Each leg of a two-fibre patch cord needs a mark at both ends, so that a technician can tell leg 1 from leg 2. The mark sits on a round jacket of 3.0 mm diameter just behind a plug's boot, must stay where it is put, and is threaded on from the cord's free end before the plug is built. At one end two legs run side by side 6.25 mm apart, each with its own mark, and the mark may add no more than 5 mm to the plug's length. It carries no load; 800,000 are needed a year.

The ring has to hold by itself on a smooth jacket, so it is soft PVC with a 2.8 mm bore, stretched 0.2 mm onto the 3.0 mm cord. No glue or clip is needed, and it can still be pushed along by hand.

The body is 5.6 mm in diameter and 3 mm long. Two rings side by side at 6.25 mm pitch therefore clear each other by 0.65 mm. Two rounded lobes, 1.6 mm wide, stand out to 4.1 mm from the axis at 33° either side of one direction. They are turned to clear the neighbouring ring, since a lobe pointing straight at it would touch.

It is injection moulded. One constant section along the axis means a simple two-part mould with a core for the bore. The leg's number is printed on afterwards.

The model, in FreeCAD:

```python
"""Number ring."""

import FreeCAD as App
import Part
from FreeCAD import Vector

CORD_D = 3.0
TIGHT = 0.2  # by which the bore is smaller than the cord it is stretched onto
MARKER_D, MARKER_FROM, MARKER_TO, LOBE_W, LOBE_REACH, LOBE_ANGLE = 5.6, 0.4, 3.4, 1.6, 4.1, 33

O = Vector(0, 0, 0)
Z = Vector(0, 0, 1)
base = Vector(0, 0, MARKER_FROM)
height = MARKER_TO - MARKER_FROM

lobe = Part.makeBox(LOBE_REACH, LOBE_W, height, Vector(0, -LOBE_W / 2, MARKER_FROM))
upright = [e for e in lobe.Edges if abs(e.tangentAt(e.FirstParameter).z) > 0.99]
lobe = lobe.makeFillet(0.6, upright)

# turned so that the seam of the cylinder lies inside a lobe
disc = Part.makeCylinder(MARKER_D / 2, height, base).rotated(O, Z, LOBE_ANGLE)
bore = Part.makeCylinder((CORD_D - TIGHT) / 2, height + 2, base - Z)

ring = disc.multiFuse([lobe.rotated(O, Z, -LOBE_ANGLE), lobe.rotated(O, Z, LOBE_ANGLE)])
ring = ring.cut(bore).removeSplitter()

result = ring
Part.show(result)
```
